Design the piece that steers a toy truck's left front wheel. Datum: the steering axis where it crosses the axle line.

- It pivots between two arms of the axle case. Their inner faces lie 9 mm above and below, with holes of 5.8 mm, 3.3 mm deep. It turns 24 degrees each way.
- A drive cup, 9.6 mm across, comes in along the axle line from the truck's middle and ends 2.5 mm outboard. It doesn't steer.
- The wheel's stub has a journal of 8.3 mm, and a collar 10.4 mm across from 6.4 to 7.4 mm outboard. The wheel's hub starts at 18.3 mm.
- The tie rod's eye, with a bore of 4.2 mm, lies 19 mm ahead and 1.5 mm inboard, from 1.2 to 4.2 mm below the axle. It must turn freely, and pulls with up to 38 N.
- The tyre, 46 mm in radius, takes 20 N in any direction at the ground.
- 60,000 a year, run dry.

I make the knuckle as a nylon sleeve with its pivots and steering arm moulded on, because nylon is tough and runs dry against other plastics.

The wide inner end surrounds the cup. At 24 degrees the cup's side reaches 4.8 / cos 24° + 3.6 × tan 24° = 6.9 mm from the axis at the sleeve's mouth, so the room there has a radius of 7.1 mm. The outside is 17 mm across and passes between the arms.

Outboard the bore narrows to 8.4 to 8.6 mm and carries the journal for 10 mm. The step between the two rooms holds the collar.

The pivots are pegs 5.6 mm across with a cross-shaped section, which avoids thick lumps that sink. A sideways 20 N puts about 54 N on one peg, or 9 MPa at its root.

The arm is 3 mm thick and ends in a 4 mm post. The post is 0.4 mm longer than the eye is thick, so a washer-head screw can be tight while the rod turns. One slide forms the bore.

The part in CadQuery (millimetres):

```python
"""Left knuckle."""

import math
import cadquery as cq

DRAFT = 1
PILOT = 1.6
LEAD_IN = 0.4
KINGPIN_Y = 45
KINGPIN_D = 5.6
ARM_Z = (9, 12.3)
KNUCKLE = [(8.5, -3.6), (8.5, 7.6), (5.9, 10.4), (5.9, 17.7)]
KNUCKLE_ROOM = [(7.1, -3.7), (6.9, 5.5), (5.6, 7.7), (4.32, 7.7), (4.22, 17.8)]
TIE_X = 19
TIE_Y = 43.5
TIE_Z = (-4.2, -1.2)
POST_D = 4  # pivot post for the tie rod's eye


def boss(point, d, z0, z1, draft=DRAFT):
    """A round peg, d across at z0 and drafted toward z1."""
    h = abs(z1 - z0)
    tip = d / 2 - h * math.tan(math.radians(draft))
    way = cq.Vector(0, 0, math.copysign(1, z1 - z0))
    return cq.Workplane(obj=cq.Solid.makeCone(d / 2, tip, h, cq.Vector(*point, z0), way))


def turned(profile, plane="XY"):
    """A solid of revolution about the plane's y, from (radius, place) along its outside."""
    points = [(0, profile[0][1]), *profile, (0, profile[-1][1])]
    return cq.Workplane(plane).polyline(points).close().revolve(360, (0, 0, 0), (0, 1, 0))


def make_left_knuckle():
    eye = (TIE_X, TIE_Y - KINGPIN_Y)
    top = TIE_Z[1] + 0.2

    # the kingpins' section
    foot = ARM_Z[0] - 0.15
    height = ARM_Z[1] - 0.1 - foot
    base = cq.Workplane("XY", origin=(0, 0, foot))
    cross = base.rect(7, 1.8).extrude(height, taper=DRAFT).union(
        base.rect(1.8, 7).extrude(height, taper=DRAFT)
    )
    kingpin = cross.intersect(
        turned(
            [
                (KINGPIN_D / 2, foot),
                (KINGPIN_D / 2 - 0.03, ARM_Z[1] - 0.1 - LEAD_IN),
                (KINGPIN_D / 2 - LEAD_IN - 0.13, ARM_Z[1]),
            ],
            "XZ",
        )
    )
    kingpin = boss((0, 0), 7, 6, foot).union(kingpin)

    arm = [(7, -3.2), (eye[0], eye[1] - 2.6), (eye[0], eye[1] + 2.6), (7, 7)]
    bore = (
        cq.Workplane("XY", origin=(*eye, TIE_Z[0] - 1))
        .circle(PILOT / 2)
        .extrude(5 - (TIE_Z[0] - 1))
    )

    return (
        turned(KNUCKLE)
        .union(kingpin)
        .union(kingpin.mirror("XY"))
        .union(cq.Workplane("XY").polyline(arm).close().extrude(2, taper=DRAFT))
        .union(cq.Workplane("XY").polyline(arm).close().extrude(top, taper=DRAFT))
        .union(boss(eye, 6.2, 0, 4))
        .union(boss(eye, 6.2, 0, top))
        .union(boss(eye, POST_D, top, TIE_Z[0] - 0.2, 0.6))
        .cut(bore)
        .cut(turned(KNUCKLE_ROOM))
    )


result = make_left_knuckle()
```
